We need a link that passes a hydraulic cylinder's push on to a crane boom. Links work in pairs, one on each side of the boom.

It joins two parallel pins of 3.97 mm, 14 mm apart, and turns on both. Measured from the boom's middle plane, the boom's side ends at 13.75 mm and another link starts at 16.7 mm; yours runs between them without rubbing. The pins are hardened stainless steel.

One link carries up to 90 N in normal work and 180 N when a load snags, in push or pull. The motion is slow, through large angles, with an occasional drop of oil. It is in plain view and gets rained on. Yearly need: 160, four to a crane.

The space is 2.95 mm wide, so a 2 mm plate fits with 0.95 mm to share as running gaps. At 180 N the hole bears 180 / (4 × 2) = 22 MPa, and it moves under that load. Aluminium would wear oval, so I take mild steel, nickel-plated against rain.

The outline is two arcs of 5.3 mm radius joined by straight sides. It leaves 3.3 mm of metal round each hole, and the section through a hole is 6.6 × 2 mm, so pull makes only 14 MPa. Nothing here asks for a lighter shape.

Laser cutting suits a flat part in this number, but a laser-cut hole is too rough and tapered for a bearing. The holes are cut 0.2 mm small and reamed to 4.02 mm at 14 mm centres. Tumbling takes the burrs off before plating. The nickel is 0.01 mm thick and brings the holes to the 4 mm drawn, which leaves 0.03 mm of play on the pins.

CAD program (build123d, mm):

```python
"""Short link. The zero is on one hole's axis, in one face of the plate, and not in the boom's middle plane."""

from collections import namedtuple
from math import acos, atan2, cos, hypot, sin, sqrt
from build123d import *

POINT = 0.3  # height of a 118 degree drill point over its diameter
SHEET = 2
SHORT_LINK = 14
SHORT_LINK_R = 5.3
PIN_D = 4
Bore = namedtuple("Bore", "at along d depth tap tap_depth pitch ream sink", defaults=(0, 0, 0, 0, 0))
UP = (0, 0, 1)
DOWN = (0, 0, -1)


def reamed(at, along, d, depth):
    return Bore(at, along, d - 0.2, depth + 1, ream=d)


def half_section(points):
    """The face that a turned piece is revolved from, through (diameter, z). A third value is the radius of a crown from the point before."""
    edges = []
    for before, (d, z, *crown) in zip([points[-1], *points], points):
        a, b = Vector(before[0] / 2, 0, before[1]), Vector(d / 2, 0, z)
        if crown:
            rise = crown[0] - sqrt(crown[0] ** 2 - (b - a).length ** 2 / 4)
            edges.append(Edge.make_three_point_arc(a, (a + b) / 2 + Vector(0, 1).cross(b - a).normalized() * rise, b))
        elif a != b:
            edges.append(Edge.make_line(a, b))
    return Face(Wire(edges))


def drills(bores):
    """The room that drills, taps and reamers leave."""
    rooms = []
    for b in bores:
        wide, deep = (b.tap, b.tap_depth) if b.tap else (b.ream, b.depth - 0.5) if b.ream else (b.d, 0)
        mouth = [(b.sink, 0), (wide, (b.sink - wide) / 2)] if b.sink else [(wide, 0)]
        step = [(wide, deep), (b.d, deep)] if deep else []
        room = Solid.revolve(half_section([(0, 0), *mouth, *step, (b.d, b.depth), (0, b.depth + POINT * b.d)]), 360, Axis.Z)
        rooms.append(room.moved(Plane(b.at, z_dir=b.along).location))
    return rooms


def tangent(a, b):
    """Where the straight edge from circle a to circle b leaves the one and meets the other."""
    turn = atan2(b[1] - a[1], b[0] - a[0]) - acos((a[2] - b[2]) / hypot(b[0] - a[0], b[1] - a[1]))
    return [Vector(x + r * cos(turn), y + r * sin(turn)) for x, y, r in (a, b)]


def outline(circles):
    """The face inside a line that runs counter-clockwise round circles (x, y, r)."""
    runs = [tangent(a, b) for a, b in zip(circles, [*circles[1:], circles[0]])]
    edges = []
    for before, run in zip([runs[-1], *runs], runs):
        if (run[0] - before[1]).length > 1e-6:
            edges.append(Edge.make_tangent_arc(before[1], before[1] - before[0], run[0]))
        edges.append(Edge.make_line(*run))
    return Face(Wire(edges))


def pin_holes(*places, d=PIN_D):
    return [reamed((x, y, SHEET), DOWN, d, SHEET) for x, y in places]


def link_flat(length, radius):
    return outline([(0, 0, radius), (length, 0, radius)])


SHORT_LINK_BORES = pin_holes((0, 0), (SHORT_LINK, 0))
flat = link_flat(SHORT_LINK, SHORT_LINK_R)
thickness = SHEET
bores = SHORT_LINK_BORES

with BuildPart() as plate:
    extrude(flat, thickness, dir=UP)
    if bores:
        add(drills(bores), mode=Mode.SUBTRACT)

result = plate.part
```
